Job: the roof of a quadcopter, and the seat of its battery. x = 0 is the craft's centre, nose toward −x.

It rests on supports at (±25, ±12.5) and (75, ±12.5), each tapped M3. Nothing may stand above the plate at the screws, because a 3 mm rubber pad and the pack lie there. The pack is 70 by 32 mm, centred on x = 4.5, and presses down with 20 N in a 10 g landing. A 20 mm strap goes round plate and pack at x = 0; when an extra camera is carried, pack and strap move 40 mm back. The strap mustn't creep along in either place.

In front, a camera mount ends at x = −28.9. At the tail the pack's unplugged connector is parked upright through the plate at (75, 0); it is 15.6 mm wide and 8.2 mm along x. Yearly need: 500.

The pack's 20 N over the 50 mm between supports gives at most 250 N mm. At the weakest place, beside the middle window, about 14.7 mm of width remains, so a 2.5 mm plate sees 16 MPa. Phenolic laminate carries that easily and routs quickly from sheet.

Countersinks 6 mm wide bury the screw heads and leave 1.1 mm of plate under the cone.

The outline is there mainly for the strap. It is 34 mm wide at the supports, 31 mm at x = 0 and about 28 mm near x = 40, so the strap sits in a waist in both positions. The front waist leaves it a few millimetres each way and the rear one runs on to x = 66, so the pad's grip has to stop it creeping. At the tail an open notch, 16.6 mm wide, takes the parked connector with 0.5 mm on each side. The front edge stops at x = −28.7, just short of the camera mount. Windows and slots lighten the rest.

The model, in build123d:

```python
"""Top plate."""

import math
from build123d import *

PLATE_T = 2.5
POST_Y = 12.5  # standoffs and cage plates stand in two rows
POST_X = 25
TAIL_POST_X = 75
M3_CLEAR = 3.2
SINK_D = 6  # head of a DIN 7991 M3 screw
CORNERS = [(-1, -1), (-1, 1), (1, -1), (1, 1)]  # front left, front right, rear left, rear right
SIDES = (-1, 1)
TOP_FRONT = -28.7
TOP_HALF = [(TOP_FRONT, 17, 3), (-20, 17, 4), (-14, 15.5, 6), (15, 15.5, 6), (21, 17, 4), (28, 17, 4), (33, 14.8, 8), (54, 13, 40), (66, 13.2, 6), (71, 16.6, 4), (79.6, 16.6, 4.2),
            (79.6, 8.3, 2.5), (70.3, 8.3, 1.6)]  # the notch at the tail takes the battery's plug
TOP_DIAMOND = [(45.5, 0, 1.1), (58, -4, 2), (70, 0, 1.1), (58, 4, 2)]
TOP_SLOT = [(28, 3.5, 1.5), (48, 4.6, 1.5), (48, 7.8, 1.5), (28, 9, 1.5)]  # on each side
TOP_WINDOWS = [[(-22, -6, 2), (-13, -8, 2), (-13, 8, 2), (-22, 6, 2)], [(-8, 0, 2), (1, -9, 2), (10, 0, 2), (1, 9, 2)], [(14, -8, 2), (23, -6, 2), (23, 6, 2), (14, 8, 2)]]


def outline(corners, plane=Plane.XY):
    """A face through corners (x, y) or (x, y, radius)."""
    turns = []
    for before, corner, after in zip(corners[-1:] + corners[:-1], corners, corners[1:] + corners[:1]):
        at = Vector(*corner[:2])
        a, b = ((Vector(*p[:2]) - at).normalized() for p in (before, after))
        half, r = math.radians(a.get_angle(b)) / 2, corner[2] if len(corner) > 2 else 0
        turns.append((at + a * r / math.tan(half), at + (a + b).normalized() * r * (1 / math.sin(half) - 1), at + b * r / math.tan(half)) if r else (at,))
    edges = []
    for turn, after in zip(turns, turns[1:] + turns[:1]):
        edges += [Edge.make_three_point_arc(*turn)] if len(turn) == 3 else []
        edges.append(Edge.make_line(turn[-1], after[0]))
    face = Face(Wire(edges))
    return plane * (face if face.normal_at().Z > 0 else -face)


def flipped(corners):
    return [(c[0], -c[1], *c[2:]) for c in corners[::-1]]


def whole(half):
    return half + flipped(half)


def square(x, y, centre=0):
    return [(centre + sx * x, sy * y) for sx, sy in CORNERS]


def pair(x, y=POST_Y):
    return [(x, s * y) for s in SIDES]


POST_HOLES = square(POST_X, POST_Y)
TOP_HOLES = POST_HOLES + pair(TAIL_POST_X)

with BuildPart() as plate:
    extrude(outline(whole(TOP_HALF)), PLATE_T)
    extrude([outline(w) for w in (*TOP_WINDOWS, TOP_DIAMOND, TOP_SLOT, flipped(TOP_SLOT))], PLATE_T, mode=Mode.SUBTRACT)
    with Locations(*[(x, y, PLATE_T) for x, y in TOP_HOLES]):
        CounterSinkHole(M3_CLEAR / 2, SINK_D / 2, counter_sink_angle=90)

result = plate.part
```
